This is the push rod of an electric actuator. As it retracts it slides back over the ball screw that drives it. Positions are from its rear end, rod retracted.

- Piston, at the rear: thread M36 × 1.5, 13 mm long, then a 40 mm pilot bore 4 mm deep.
- Screw inside: 25 mm across as far as 258 mm, then a tip with a loose 28.8 mm bush, ending at 276 mm.
- Front: a plug with an M33 × 1.5 thread, 16 mm long, whose head seats at 314 mm.
- Outside: a bronze bush of 40 mm bore, and a wiper, with about 0.1 mm of clearance in the bush.
- 8 kN push and pull, 167 mm/s, workshop dust on the sliding surface.
- 300 a year.

The screw has to fit inside, so the rod is a tube. A 30 mm bore clears the screw by 2.5 mm a side and its tip bush by 0.6 mm. With 40 mm outside that leaves a 5 mm wall, enough for a thread on the outside at one end and on the inside at the other.

The weakest place is the undercut behind the M36 thread, 33.6 mm over the 30 mm bore: 8,000 / 180 mm² = 44 MPa. C45 is ample.

I start from straight tube, cut both threads, then grind the outside to 39.86 mm and lay on 0.02 mm of hard chrome against dust and the wiper, which brings it to 39.9 mm. The full diameter begins right at the shoulder, so it enters the piston's pilot bore and centres the rod there within 0.05 mm. The shoulder, screwed tight against the floor of that bore, holds the rod straight.

The front socket is 20 mm deep for the 16 mm plug, with a 3 mm relief at its bottom. The front rim tapers over 2 mm to lead the rod through bush and wiper.

CAD program (build123d, mm):

```python
"""Rod."""

from build123d import *

STROKE = 250
SPARE = 5
RELIEF = 3
UNDERCUT = 2.4
THREAD_LEAD_IN = 1.2
PLATE_T = 12
BARREL_L = 390
CAP_BOSS_L = 10
ROD_D, ROD_BORE, ROD_PLAY = 40, 30, 0.1
BEARING_W = 13
RETAINER_L = 10
BLOCK_T = 7
BLOCK_WALL = 4
BLOCK_X = -PLATE_T - BLOCK_T
BEARING_X = BLOCK_X + RETAINER_L
SHOULDER_X = BEARING_X + 2 * BEARING_W
BLOCK_FACE = SHOULDER_X + BLOCK_WALL
NUT_L = 61
NUT_FLANGE_T = 10
REAR_BUFFER_T = 10
FRONT_BUFFER_T = 10
NUT_X = BLOCK_FACE + REAR_BUFFER_T + SPARE
PISTON_X = NUT_X + NUT_FLANGE_T
PISTON_L = BARREL_L - CAP_BOSS_L - FRONT_BUFFER_T - SPARE - STROKE - PISTON_X
PISTON_SEAT = NUT_L - NUT_FLANGE_T + 1
PISTON_PILOT = 4
ROD_X, ROD_END_X = PISTON_X + PISTON_SEAT, 412
ROD_L, ROD_THREAD, ROD_THREAD_L = ROD_END_X - ROD_X, 36, PISTON_L - PISTON_PILOT - PISTON_SEAT
PLUG_THREAD = 33
PLUG_SOCKET = 20
ROD_OUTSIDE = [(ROD_THREAD, 0, THREAD_LEAD_IN), (ROD_THREAD, ROD_THREAD_L), (ROD_D - ROD_PLAY, ROD_THREAD_L, 0.3), (ROD_D - ROD_PLAY, ROD_L - 2), (ROD_D - 1.5, ROD_L)]
ROD_INSIDE = [(ROD_BORE, 0, 1), (ROD_BORE, ROD_L - PLUG_SOCKET), (PLUG_THREAD, ROD_L - PLUG_SOCKET), (PLUG_THREAD, ROD_L, 0.3)]
ON_FLOOR = (Align.CENTER, Align.CENTER, Align.MIN)
SUBTRACT = Mode.SUBTRACT


def chamfered(corners):
    """A closed half section as (radius, z) points, with its chamfers cut."""
    plain = [Vector(c[0] / 2, c[1]) for c in corners]
    points = []
    for k, corner in enumerate(corners):
        sides = (plain[k - 1], plain[(k + 1) % len(plain)])
        points += [plain[k] + (side - plain[k]).normalized() * corner[2] for side in sides] if len(corner) > 2 else [plain[k]]
    return [(p.X, p.Y) for p in points]


def half_section(outside, inside=None):
    """The face that is revolved about z; without an inside it reaches the axis."""
    inside = inside or [(0, outside[0][1]), (0, outside[-1][1])]
    return Face(Wire.make_polygon([(r, 0, z) for r, z in chamfered(outside + inside[::-1])]))


def disc(d, z0, z1, mode=Mode.ADD):
    with Locations((0, 0, z0)):
        Cylinder(d / 2, z1 - z0, align=ON_FLOOR, mode=mode)


def ring(d, bore, z0, z1, mode=Mode.ADD):
    revolve(half_section([(d, z0), (d, z1)], [(bore, z0), (bore, z1)]), Axis.Z, mode=mode)


with BuildPart() as rod:
    revolve(half_section(ROD_OUTSIDE, ROD_INSIDE), Axis.Z)
    ring(ROD_D, ROD_THREAD - UNDERCUT, ROD_THREAD_L - RELIEF, ROD_THREAD_L, SUBTRACT)
    disc(PLUG_THREAD + 0.5, ROD_L - PLUG_SOCKET, ROD_L - PLUG_SOCKET + RELIEF, SUBTRACT)

result = rod.part
```
